A welding turntable has a service opening in its 8 mm rear plate, 760 wide and 480 high with 30 mm corners, and this part closes it. The plate offers eight M6 threads, measured from the opening's centre: four at 395 across and 255 up or down, and four midway between these. Flat plate is free for 60 mm all round. Behind the opening runs a 0.75 kW motor that blows its own cooling air, so air must pass, but nothing as thick as a 12.5 mm finger may. One person has to be able to lift the part off in a workshop full of grinding dust. It carries no load. The shop builds 150 machines a year.

Nothing loads this piece, so 2 mm DC01 sheet is enough, and at about 7 kg one person can handle it. It measures 820 x 540 and laps the opening by 30 mm on every side. The eight 6.6 mm screw holes then sit in the middle of that lap, 15 mm from the edge.

Air passes through 18 slots, each 120 x 6 mm, in three columns of six. Together they open about 18 × 712 = 12,800 mm². A width of 6 mm keeps fingers out with room to spare.

The slots are plain cuts. Pressed louvres would shed dust better but need a die, which 150 a year doesn't repay. The laser cuts outline, slots and holes in one go, and the sheet stays flat. But it leaves sharp edges where whoever lifts it off takes hold, so the outline and the slots are broken by 0.4 mm at 45 degrees on both faces before painting. Between the breaks the slots keep their 6 mm.

The part in build123d (millimetres):

```python
"""Service cover."""

from build123d import *

HATCH_W = 760
HATCH_H = 480
HATCH_LAP = 30
HATCH_T = 2
LOUVRE_L, LOUVRE_W, LOUVRE_PITCH = 120, 6, (160, 20)
EDGE_BREAK = 0.4  # at 45 degrees on outline and slots, before painting
CLEAR = {3: 3.4, 4: 4.5, 5: 5.5, 6: 6.6, 8: 9, 10: 11, 12: 13.5, 16: 17.5}


def at(points, z):
    return [(x, y, z) for x, y in points]


HATCH_HOLES = [(i * (HATCH_W + HATCH_LAP) / 2, j * (HATCH_H + HATCH_LAP) / 2) for i in (-1, 0, 1) for j in (-1, 0, 1) if i or j]


def through(points, d, z=0):
    with Locations(*at(points, z)):
        Hole(d / 2)


with BuildPart() as cover:
    with BuildSketch():
        RectangleRounded(HATCH_W + 2 * HATCH_LAP, HATCH_H + 2 * HATCH_LAP, HATCH_LAP / 2)
        with GridLocations(*LOUVRE_PITCH, 3, 6):
            SlotOverall(LOUVRE_L, LOUVRE_W, mode=Mode.SUBTRACT)
    extrude(amount=HATCH_T)
    chamfer(cover.edges().group_by(Axis.Z)[0] + cover.edges().group_by(Axis.Z)[-1], EDGE_BREAK)
    through(HATCH_HOLES, CLEAR[6])

result = cover.part
```
